A hand meat grinder's main part takes in meat, houses the auger and grips a table. Measure back from the outlet face.

- Plate: 69.5 to 69.85 mm across, 6 mm thick, outer face 2 mm proud, 2 mm of wear travel; notch on top 5 mm wide, 3.25 mm deep.
- Ring nut: right-hand square thread, 76.5 mm bore, 79.5 mm root, lead 4, grooves 2 mm wide.
- Knife: 62 mm across, at 4 to 13 mm.
- Auger: 54 mm across, to 154 mm.
- Bush: sleeve 21.8 x 23 mm; 30 mm flange seated at 165 mm.
- Table: top 100 mm below the axis, edge at 134 mm, 10 to 38 mm thick.
- Vertical M8 screw at 114 mm, lifting a 12 mm deep pad with a 23 mm wide fork.

Opening for meat: at least 90 x 65 mm. Clamping 3,000 N; hand in a jam 200 N, 215 mm off axis, 280 mm back. Wet, food contact, 20,000 a year.

One cast-iron piece avoids joints that trap juice. It's sand cast on its centre plane, with one core for barrel and hopper and one for the arch between the soles, then milled, drilled and tinned. The barrel wall is 4 mm and the sides are drafted 1.5°.

The seat is 70.2 mm across and 6 mm deep, so a plate standing 2 mm proud keeps 2 mm of travel. A 4 mm key left in it enters the notch. Behind it, a 64 mm chamber clears the knife. Eight cast ribs leave 56 mm around the auger and stop the meat from spinning.

The hub is bored 22 mm for the bush. The oval hopper is 101 x 74 mm inside.

The screw's boss lies 54 mm below the soles; less the 12 mm pad, that opens to 42 mm. The C-frame has a 19 x 15 mm spine for the pad's fork to straddle, a 5.5 mm web and an outer bead, so metal sits where bending is highest. R6 fillets ease the neck under the barrel.

The part in FreeCAD (millimetres):

```python
"""Body. Machined: plate seat with its key, knife chamber, thrust face, hub bore, ring thread and clamp thread."""

from math import atan2, cos, pi, radians, sin, sqrt, tan

import FreeCAD as App
import Part
from FreeCAD import Vector

DRAFT = 1.5
KEY_R = 34
KEY_W = 4
KEY_RELIEF_R, KEY_RELIEF_W = 34.5, 2.4  # room for the notch's corners
BARREL_R, BARREL_END, DOME_R, DOME_END, HUB_R, HUB_END, WALL = 36, 163, 30, 173, 14.5, 187, 4
BORE_R, RIB_R, RIBS = BARREL_R - WALL, 28, 8  # as cast
CHAMBER_L = 18  # the knife's chamber is machined true to the seat
SEAT_D, SEAT_DEPTH, THRUST_X, THRUST_D = 70.2, 6, 165, 32  # the seat takes size 10 and 12 plates
BAND_ANGLES, BAND_R, BAND_HIGH = (4, -38), 3, 0.9
HOPPER_X, HOPPER_Z, RIM_R = 134, 81, 1.5
HOPPER_TOP, HOPPER_FOOT = (55, 41), (19, 34.5)  # half axes of the ovals
THREAD_D = 79
THREAD_ROOT = 76
THREAD_L = 17
LEAD = 4
MOUTH_GROOVE = 2.4
MOUTH_TURNS = 6
THREAD_CHAMFER = 1.6  # takes the thread's ends down to its root
WEB_T = 5.5
RIB_X, BEAD, BACK_X, FRAME_Z = 111, (7, 4), 175, -189
SPINE_X, SPINE_T, SPINE_W, SPINE_TOP, ARM_T = 134, 15, 20, -76, 14
PANEL_X, PANEL_Z, PANEL_W, PANEL_H, PANEL_DEEP = 143, -115, 7, 71, 1.2  # sunk in both sides of the spine
CLAMP_X, BOSS_D, BOSS_TOP, BOSS_H = 114, 20, -154, 26
FOOT_X, FOOT_W, SOLE_Z, SOLE_T, ARCH_R = 106.5, 70, -100, 4.5, 24
FLANGE_X, FLANGE_Z, FLANGE_T, FLANGE_NECK, FLANGE_H, NECK_FILLET = 118.5, -88, 6.5, 36, 38, 6
SOLE_RIBS_X, BOSS_END = (111.5, 131), BOSS_TOP - BOSS_H
BEAD_PATH = [(140, -30), (143, -44), (BACK_X, -58), (BACK_X, FRAME_Z), (139, FRAME_Z), (121, -169)]
BEAD_BENDS = [10, 34, 26, 22]
WEB_OUTLINE = [(RIB_X, -BORE_R), (RIB_X, -83), (139, -83), (139, -163), (CLAMP_X, -163), (CLAMP_X, BOSS_END + 1), (130, BOSS_END + 1), (145, FRAME_Z),
               (162, -186), (171, -178), (BACK_X, -163), (BACK_X, -80), (171, -65), (BARREL_END, -54), (BARREL_END, -46), (166, -22)]
CLAMP_M = 8
BUSH_D = 22

ORIGIN, X_AXIS = Vector(0, 0, 0), Vector(1, 0, 0)


def line(start, end):
    return Part.LineSegment(start, end).toShape()


def arc(start, middle, end):
    return Part.Arc(start, middle, end).toShape()


def bend(before, corner, after, r):
    """Start, middle and end of the arc that rounds a corner."""
    back = (before - corner).normalize()
    ahead = (after - corner).normalize()
    half = back.getAngle(ahead) / 2
    start = corner + back * (r / tan(half))
    middle = corner + (back + ahead).normalize() * (r / sin(half) - r)
    end = corner + ahead * (r / tan(half))
    return [start, middle, end]


def outline(corners, y=0, close=True):
    """A wire across Y from corners (x, z) or (x, z, rounding)."""
    points = [Vector(c[0], y, c[1]) for c in corners]
    stops = []
    for i, corner in enumerate(corners):
        if corner[2:]:
            stops.append(bend(points[i - 1], points[i], points[(i + 1) % len(points)], corner[2]))
        else:
            stops.append([points[i]])
    edges = []
    for stop, following in zip(stops, stops[1:] + (stops[:1] if close else [])):
        if len(stop) == 3:
            edges.append(arc(*stop))
        edges.append(line(stop[-1], following[0]))
    return Part.Wire(edges)


def oval(centre, a, b):
    """An ellipse from its centre and its half axes."""
    if b.Length > a.Length:
        a, b = b, a * -1
    return Part.Wire([Part.Ellipse(centre + a, centre + b, centre).toShape()])


def blended(one, other, r, where=lambda p: True):
    """Two parts in one, with fillets on the edges that the union has made, on no edge of its parts,
    with their middles where asked."""
    old = Part.makeCompound([edge for part in (one, other) for edge in part.Edges if not edge.Degenerated])

    def is_seam(edge):
        if edge.Degenerated:
            return False
        middle = edge.discretize(3)[1]
        return where(middle) and Part.Vertex(middle).distToShape(old)[0] > 1e-3

    joined = one.fuse(other)
    return joined.makeFillet(r, [edge for edge in joined.Edges if is_seam(edge)])


def turned(*corners):
    """A solid of revolution about X from corners (radius, length) or (radius, length, rounding)."""
    profile = outline([(c[1], -c[0], *c[2:]) for c in corners])
    return Part.Face(profile).revolve(ORIGIN, X_AXIS, 360)


def inset(corners, depth):
    """The corners of an anticlockwise outline moved inwards, with their roundings."""
    normal = Vector(0, -1, 0)
    moved = []
    for before, corner, after in zip(corners[-1:] + corners[:-1], corners, corners[1:] + corners[:1]):
        n1 = normal.cross(Vector(corner[0] - before[0], 0, corner[1] - before[1]).normalize())
        n2 = normal.cross(Vector(after[0] - corner[0], 0, after[1] - corner[1]).normalize())
        step = (n1 + n2) * (depth / (1 + n1.dot(n2)))
        less = depth if n1.cross(n2).dot(normal) > 0 else -depth
        moved.append((corner[0] + step.x, corner[1] + step.z, *(r - less for r in corner[2:])))
    return moved


def tapered(corners, start, end, angle=DRAFT):
    """A plate that narrows from one y to another."""
    depth = abs(end - start) * tan(radians(angle))
    return Part.makeLoft([outline(corners, start), outline(inset(corners, depth), end)], True, True)


def drafted(corners, width):
    """A plate drafted both ways from the centre plane."""
    return tapered(corners, 0, -width / 2).fuse(tapered(corners, 0, width / 2))


def slab(x0, x1, z0, z1, width):
    """A block of the body, drafted both ways from the centre plane."""
    return drafted([(x0, z0), (x1, z0), (x1, z1), (x0, z1)], width)


def thread_groove(inner_d, outer_d, width):
    """One turn of a right-hand square groove about Z."""
    r = (inner_d + outer_d) / 4
    helix = Part.Wire(Part.makeHelix(LEAD, LEAD, r))
    x0, x1, z = inner_d / 2, outer_d / 2, width / 2
    return helix.makePipeShell([outline([(x0, -z), (x1, -z), (x1, z), (x0, z)])], True, True)


def funnel(wall=0):
    ovals = [
        oval(Vector(HOPPER_X, 0, z), Vector(-(along - 1.1 * wall), 0, 0), Vector(0, -(wide - wall), 0))
        for z, (along, wide) in ((0, HOPPER_FOOT), (HOPPER_Z, HOPPER_TOP))
    ]
    return Part.makeLoft(ovals, True)


def bore_rib():
    """The top rib of the bore, from the knife's chamber on."""
    r = 2.5
    tip = Vector(0, 1.2, RIB_R)
    side = Vector(0, 7.5 - 1.2, 6).normalize()
    away = Vector(0, side.z, -side.y)

    # the rounding that touches both the rib's side and the bore
    near = tip + away * r
    along = near.dot(side)
    centre = near + side * (sqrt(along**2 - near.dot(near) + (BORE_R - r) ** 2) - along)
    low = centre - away * r
    root = centre * (BORE_R / (BORE_R - r))
    middle = centre + (low + root - centre * 2).normalize() * r

    half = [*bend(Vector(0, -1.2, RIB_R), tip, low, r), low, middle, root]
    p = half + [Vector(0, -q.y, q.z) for q in reversed(half)]
    section = Part.Wire([
        arc(p[0], p[1], p[2]),
        line(p[2], p[3]),
        arc(p[3], p[4], p[5]),
        arc(p[5], Vector(0, 0, BORE_R), p[6]),
        arc(p[6], p[7], p[8]),
        line(p[8], p[9]),
        arc(p[9], p[10], p[11]),
        line(p[11], p[0]),
    ])
    return Part.Face(section).extrude(Vector(THRUST_X, 0, 0)).translated(Vector(CHAMBER_L, 0, 0))


def meat_room():
    """The knife's chamber, the ribbed bore and the inside of the hopper."""
    room = turned((0, SEAT_DEPTH), (BORE_R, SEAT_DEPTH), (BORE_R, BARREL_END - 8.75), (BORE_R - 4, BARREL_END - WALL - 0.5, 5),
                  (THRUST_D / 2 + 3, THRUST_X - 1.5, 3), (0, THRUST_X - 1.5))
    rib = bore_rib()
    for i in range(RIBS):
        room = room.cut(rib.rotated(ORIGIN, X_AXIS, i * 360 / RIBS))
    return room.fuse(funnel(WALL))


def arch_room():
    """The tunnel between the soles."""
    section = oval(Vector(SPINE_X - 1, 0, SOLE_Z), Vector(0, -(ARCH_R - 1), 0), Vector(0, 0, -(ARCH_R + 2)))
    return Part.Face(section).extrude(Vector(FOOT_X - SPINE_X - 10, 0, 0))


def bell():
    """The flange's outline, an oval that runs into the neck with a rounding, as a thick plate."""
    wide, high, neck, top, r = FOOT_W / 2 - 1, FLANGE_H, FLANGE_NECK / 2, -BORE_R + 4, 10

    # the place on the oval where a rounding that touches the neck touches it too
    low, up = 0, pi / 2
    for _ in range(60):
        t = (low + up) / 2
        slope = atan2(wide * sin(t), high * cos(t))
        if wide * cos(t) + r * cos(slope) > neck + r:
            low = t
        else:
            up = t

    y, z = wide * cos(t), FLANGE_Z + high * sin(t)
    centre_z = z + r * sin(slope)
    middle_y, middle_z = neck + r - r * cos(slope / 2), centre_z - r * sin(slope / 2)

    def at(y, z):
        return Vector(FLANGE_X - FLANGE_T, y, z)

    ellipse = Part.Ellipse(at(0, FLANGE_Z + high), at(-wide, FLANGE_Z), at(0, FLANGE_Z))
    section = Part.Wire([
        ellipse.toShape(pi / 2 - t, 3 * pi / 2 + t),
        arc(at(y, z), at(middle_y, middle_z), at(neck, centre_z)),
        line(at(neck, centre_z), at(neck, top)),
        line(at(neck, top), at(-neck, top)),
        line(at(-neck, top), at(-neck, centre_z)),
        arc(at(-neck, centre_z), at(-middle_y, middle_z), at(-y, z)),
    ])
    return Part.Face(section).extrude(Vector(2 * FLANGE_T, 0, 0))


def foot():
    """The arched foot with its two soles, and the flange that carries the barrel."""
    start, length = FOOT_X - 1, SPINE_X - FOOT_X + WALL + 2
    section = oval(Vector(start, 0, SOLE_Z), Vector(0, -(ARCH_R - 1 + WALL), 0), Vector(0, 0, -(ARCH_R + 2 + WALL)))
    arch = Part.Face(section).extrude(Vector(length, 0, 0))
    arch = arch.cut(Part.makeBox(length + 2, 2 * FOOT_W, FOOT_W, Vector(start - 1, -FOOT_W, SOLE_Z + SOLE_T / 2 - FOOT_W)))
    sole = [(-FOOT_W / 2, 0), (FOOT_W / 2, 0), (FOOT_W / 2, SOLE_T), (0, SOLE_T + 2), (-FOOT_W / 2, SOLE_T), (-FOOT_W / 2, 0)]
    soles = Part.Face(Part.makePolygon([Vector(start, y, SOLE_Z + z) for y, z in sole])).extrude(Vector(length, 0, 0))
    arch = arch.fuse(soles).common(slab(FOOT_X, SPINE_X + WALL, SOLE_Z - 5, 0, FOOT_W + 2))

    flange = bell().common(slab(FLANGE_X - FLANGE_T / 2, FLANGE_X + FLANGE_T / 2, SOLE_Z + 1, 0, FOOT_W))
    part = blended(arch, flange, 3, where=lambda p: SOLE_Z + 2 * SOLE_T <= p.z <= 0)
    tip = FOOT_W / 2 - 0.5
    rib = turned((0, -tip), (3, -tip, 2.5), (4, 0), (3, tip, 2.5), (0, tip)).rotated(ORIGIN, Vector(0, 0, 1), 90)
    for x in SOLE_RIBS_X:
        part = part.fuse(rib.translated(Vector(x, 0, SOLE_Z + SOLE_T + 0.5)))
    return part


def bead():
    """The outer bead: an oval swept along the bent path."""
    bends = [(x, z, r) for (x, z), r in zip(BEAD_PATH[1:-1], BEAD_BENDS)]
    path = outline([BEAD_PATH[0], *bends, BEAD_PATH[-1]], close=False)
    (x0, z0), (x1, z1) = BEAD_PATH[:2]
    ahead = Vector(x1 - x0, 0, z1 - z0).normalize()
    section = oval(Vector(x0, 0, z0), Vector(0, BEAD[0], 0), ahead.cross(Vector(0, BEAD[1], 0)))
    return path.makePipeShell([section], True, False)


def frame():
    """Web, spine with the lower arm, screw boss and outer bead."""
    rear, low = SPINE_X + SPINE_T, BOSS_TOP - ARM_T
    web = drafted(WEB_OUTLINE, WEB_T)

    side = SPINE_W / 2 - 0.5
    spine = drafted([(CLAMP_X, BOSS_TOP - 0.5), (CLAMP_X, low), (rear, low, 8), (rear, SPINE_TOP, 3),
                     (SPINE_X, SPINE_TOP), (SPINE_X, BOSS_TOP - 0.5, 3)], 2 * side)
    spine = spine.makeFillet(1.5, [edge for edge in spine.Edges if abs(abs(edge.CenterOfMass.y) - side) < 1e-4])
    x, z = PANEL_W / 2, PANEL_H / 2
    panel = [(PANEL_X - x, PANEL_Z - z, 3), (PANEL_X + x, PANEL_Z - z, 3), (PANEL_X + x, PANEL_Z + z, 3), (PANEL_X - x, PANEL_Z + z, 3)]
    for way in (-1, 1):
        spine = spine.cut(tapered(panel, way * side, way * (side - PANEL_DEEP), 30))

    part = blended(web, spine, 2.5, where=lambda p: (p.x > rear - 3 or p.z < low + 2) and abs(p.y) > 2)
    boss = Part.makeCylinder(BOSS_D / 2, BOSS_H + 2, Vector(CLAMP_X, 0, BOSS_END - 1))
    boss = boss.common(slab(CLAMP_X - BOSS_D, CLAMP_X + BOSS_D, BOSS_END, BOSS_TOP, BOSS_D + 2))
    return part.fuse(boss).fuse(bead())


def body_outside():
    """The casting's outer form, before it is cored and machined."""
    barrel = turned((0, THREAD_L / 2), (BARREL_R, THREAD_L / 2), (BARREL_R, BARREL_END - 1, 4), (DOME_R, BARREL_END), (DOME_R - 1, DOME_END - 2, 6),
                    (HUB_R + 0.5, DOME_END, 2), (HUB_R, HUB_END - 1, 1.5), (0, HUB_END))
    body = blended(barrel, funnel(), 3)
    rim = max(body.Faces, key=lambda face: face.CenterOfMass.z)
    body = body.makeFillet(RIM_R, rim.Edges)

    body = blended(body, foot(), NECK_FILLET)
    body = blended(
        body, frame(), 1.5,
        where=lambda p: FLANGE_Z + FLANGE_H - 10 <= p.z <= 0 and FLANGE_X <= p.x <= HUB_END,
    )

    body = body.fuse(turned((0, 0), (THREAD_D / 2 - THREAD_CHAMFER, 0), (THREAD_D / 2, THREAD_CHAMFER), (THREAD_D / 2, THREAD_L),
                            (BARREL_R - 1, THREAD_L + 2), (0, THREAD_L + 2)))
    band = turned((0, THREAD_L), (BAND_R, THREAD_L), (BAND_R, BARREL_END - 4, 2.5), (0, BARREL_END - 4))
    r = BARREL_R + BAND_HIGH - BAND_R
    for angle in BAND_ANGLES:
        for side in (-1, 1):
            body = body.fuse(band.translated(Vector(0, side * r * cos(radians(angle)), r * sin(radians(angle)))))
    return body


body = body_outside().cut(meat_room()).cut(arch_room())

seat = turned((0, 0), (SEAT_D / 2, 0), (SEAT_D / 2, SEAT_DEPTH), (0, SEAT_DEPTH))
for side in (-1, 1):
    relief = Vector(0, side * (KEY_W + KEY_RELIEF_W) / 2, KEY_RELIEF_R)
    seat = seat.fuse(Part.makeCylinder(KEY_RELIEF_W / 2, SEAT_DEPTH, relief, X_AXIS))
seat = seat.removeSplitter()
left, right = Vector(-1, -KEY_W / 2, KEY_R), Vector(-1, KEY_W / 2, KEY_R)
rise = Vector(0, 0, 1.5 * KEY_W)
key = Part.Wire([
    arc(left, Vector(-1, 0, KEY_R - KEY_W / 2), right),
    line(right, right + rise),
    line(right + rise, left + rise),
    line(left + rise, left),
])
seat = seat.cut(Part.Face(key).extrude(Vector(SEAT_DEPTH + 2, 0, 0)))
body = body.cut(seat)

for radius, depth in ((THRUST_D / 2, THRUST_X), (BUSH_D / 2, HUB_END + 1)):
    body = body.cut(Part.makeCylinder(radius, depth, ORIGIN, X_AXIS))

# the groove's axis turns from Z to X, its start from X to Y
groove = thread_groove(THREAD_ROOT, THREAD_D + 1, MOUTH_GROOVE).rotated(ORIGIN, Vector(1, 1, 1), 120)
for turn in range(-1, MOUTH_TURNS - 1):
    body = body.cut(groove.translated(Vector(turn * LEAD, 0, 0)))

body = body.cut(Part.makeCylinder(CLAMP_M / 2, BOSS_H + 2, Vector(CLAMP_X, 0, BOSS_END - 1)))

result = body
Part.show(result)
```
